- The button that locks a bathroom door: pushed 3 mm in by a finger, thrown out again by the latch.
- Datum: middle of the door, z toward the room; the pin's axis lies 20 mm from the lever's.
- Lock bar: end face at z 10.5, M3 thread 5.5 mm deep with a 3.6 mm countersink.
- Rose: outer face at z 28 on a 32 mm door, at z 34.5 on a 45 mm door. One pin must suit both. Its hole is 6.6 mm, narrowing to 6.3 inside.
- The lever's neck is 22 mm across, with a 23 mm ring at its foot.
- The fitter must be able to move the pin to the lock bar's other end without tools.
- Finger force up to 15 N, along the axis only.
- Satin brass look, damp hands.
- 50,000 a year.

The thickest door sets the length. From its seat the pin is 30.5 mm long, ending at z 41, with the head's underside at z 38.7. That is 4.2 mm off the rose on a 45 mm door, so 1.2 mm remains after the 3 mm push. On a 32 mm door it stands 13 mm out, the price of one length for all.

It is brass C260, headed from wire with a rolled thread, then brushed satin and lacquered, so wear shows no other colour. The head is 9.5 mm across and 2.3 thick, with 0.6 mm edges: kind to a finger, too big for the rose's hole, and over 3 mm from the ring.

The 4.8 mm shank has 0.7 mm all round at the hole's narrow end, so small errors in the rose's position don't make it rub. Its shoulder seats on the lock bar and takes the push. The M3 thread, 4.5 mm long, only has to pull, so finger tightness will do; the smooth head gives no more grip than that.

CAD program (CadQuery, mm):

```python
"""Privacy pin. Along z, from the shoulder that seats on the lock bar, 10.5 mm from the door's middle.

SHUTTLE_Y is the lock bar's end. PIN_Y is the head's outer face, at z 41 from the door's middle, with its sign reversed.
"""

import cadquery as cq

LOCK = 3
CASE_W = 15
SHUTTLE_Y = CASE_W / 2 + LOCK
PIN_D, PIN_HEAD, PIN_HEAD_T, PIN_EDGE, PIN_Y = 4.8, 9.5, 2.3, 0.6, -41
PIN_THREAD = 3
PIN_PITCH = 0.5
PIN_THREAD_L = 4.5

length = -SHUTTLE_Y - PIN_Y
pin = (
    cq.Workplane("XY", origin=(0, 0, length - PIN_HEAD_T))
    .circle(PIN_HEAD / 2)
    .extrude(PIN_HEAD_T)
    .edges("%CIRCLE")
    .fillet(PIN_EDGE)
    .faces("<Z")
    .workplane()
    .circle(PIN_D / 2)
    .extrude(length - PIN_HEAD_T)
    .faces("<Z")
    .workplane()
    .circle(PIN_THREAD / 2)
    .extrude(PIN_THREAD_L)
    .faces("<Z")
    .edges()
    .chamfer(PIN_PITCH)
)

result = pin
```
